Where the sheet shell of an AGV meets its base plate, a small support must hold the two together, and the shell must lift off for repairs.

Datum: the line where the shell's inner face crosses the level of the plate's top. The plate's edge stops 2 short of the shell. The shell is 2 mm mild steel, standing upright, curved to R698 inside, and runs from 8 below the plate's top to 86 above it. The part is welded to it.

The plate has an M6 thread 55 mm in from the shell. The screw goes in from straight above with a long tool, and its hexagon head is 10 across flats.

A trolley may push the shell inward at plate level with 500 N. Indoors. We use 480 a year.

An upright sheet and a flat plate at right angles ask for an angle bracket. I take 4 mm DC01, laser-cut and bent once; it welds cleanly to the shell.

- **Upright leg:** 60 high and 30 wide. On a shell of R698, a flat leg this wide stands off by only 0.16 mm in the middle, so the weld closes it without rolling the part.
- **Foot:** 70 long, which leaves 15 mm beyond the screw. The hole is set 0.16 closer to the heel to allow for that gap, so it lands on the thread.
- **Hole:** 9 for M6. The usual 6.6 has a play of only 0.3 each way, and a welded shell can easily be 1 out, so such a hole may miss the thread. 9 gives 1.5 each way. The screw's head would barely bear on the rim of so wide a hole, so a washer 18 across and 1.6 thick goes under it.

A push at plate level runs straight along the foot. An M6 clamped at about 9 kN holds 1.3 kN by friction at 0.15, against 500 N, as long as it clamps bare steel. The foot is powder-coated together with the shell, and a coat in the joint would creep: over so short a grip the screw stretches by only about 0.02, so it would go slack. I therefore have the foot's sole masked, and on top a circle 22 across round the hole, which holds the washer wherever the screw stands in its play. Of the plate's designer I ask the same under the foot: a bare patch 34 wide, centred on the thread, that runs 70 in from the plate's edge.

The model, in CadQuery:

```python
"""Shell foot."""

import math
import cadquery as cq

END_R = 700
SKIN = 2
BRACKET_T = 4
FOOT_W = 30
FOOT_H = 60
FOOT_L = 70
FOOT_HOLE = 55
FOOT_HOLE_D = 9  # for M6 under a washer 18 x 1.6: the welded shell can be 1 out
PANEL_R = END_R - SKIN


def angle_bracket(width, high, foot, t):
    """An L with its heel on the origin: the foot runs along +y."""
    return (
        cq.Workplane("YZ")
        .moveTo(foot, 0)
        .lineTo(foot, t)
        .lineTo(2 * t, t)
        .tangentArcPoint((t, 2 * t), relative=False)
        .lineTo(t, high)
        .lineTo(0, high)
        .lineTo(0, 2 * t)
        .tangentArcPoint((2 * t, 0), relative=False)
        .close()
        .extrude(width / 2, both=True)
    )


FOOT_GAP = PANEL_R - math.sqrt(PANEL_R ** 2 - (FOOT_W / 2) ** 2)

# Masked from the powder: the sole, and a circle 22 across round the hole on top
result = (
    angle_bracket(FOOT_W, FOOT_H, FOOT_L, BRACKET_T)
    .copyWorkplane(cq.Workplane("XY", origin=(0, FOOT_HOLE - FOOT_GAP, BRACKET_T)))
    .hole(FOOT_HOLE_D)
)
```
